In a robot arm, pairs of these parts tie a joint's servo to the end of a beam, one on each side. With the servo's output axis as datum: the case is 20 mm high and ends 29 mm along, where the beam begins, flush with it. The case has M2.5 threads at 26 mm on the centreline and at 20.5 mm, 7 mm above and below it. The beam takes M3 screws at 33.5 and 41.5 mm, on the centreline. Cover plates lie above and below, 20 mm apart, from 26.5 to 45.5 mm, and overhang each side by 2 mm. A disc of 20 mm turns on the axis, and a swinging cheek passes 4.5 mm off the case. Either face of the servo must accept the part. Stall puts 2.5 N m on each; 1,600 are used a year.

Because case and beam are flush, a flat plate does the work, and laser cutting from 2 mm aluminium 5052-H32 gives it in one step with no tool to pay for.

It is 20 mm high and ends at 45.5 mm, so the cover plates lie over its edges and keep it from turning on its two beam screws. The 2 mm thickness fills their overhang exactly. With 1.4 mm screw heads the servo end stands 3.4 mm high, which leaves 1.1 mm under the cheek.

The end at the joint is cut to an arc of 11.5 mm radius, 1.5 mm clear of the turning disc. The hole pattern is symmetrical about the centreline, so one plate serves both faces.

The weakest section runs through the two outer servo holes. If it took the whole 2.5 N m, it would see 31 MPa.

CAD program (FreeCAD, mm):

```python
"""Side plate."""

import FreeCAD as App
import Part
from FreeCAD import Vector

CLEAR = {2.5: 2.7, 3: 3.4, 4: 4.5, 5: 5.5}

SMALL_MOUNT = [(26, 0), (20.5, -7), (20.5, 7)]
PROFILE_H = 20
SHEET_T = 2
STATIONS = (33.5, 41.5)
PLATE_NOSE = 7
PLATE_END = 45.5
PLATE_BITE = 11.5


def bore(points, d):
    """Cutters for holes through the sheet."""
    return [Part.makeCylinder(d / 2, SHEET_T, Vector(x, y, 0)) for x, y in points]


SIDE_SERVO_HOLES = bore(SMALL_MOUNT, CLEAR[2.5])
SIDE_SLOT_HOLES = bore([(x, 0) for x in STATIONS], CLEAR[3])

plate = Part.makeBox(PLATE_END - PLATE_NOSE, PROFILE_H, SHEET_T, Vector(PLATE_NOSE, -PROFILE_H / 2, 0))
plate = plate.cut(Part.makeCylinder(PLATE_BITE, SHEET_T))
plate = plate.cut(SIDE_SERVO_HOLES + SIDE_SLOT_HOLES)

result = plate
Part.show(result)
```
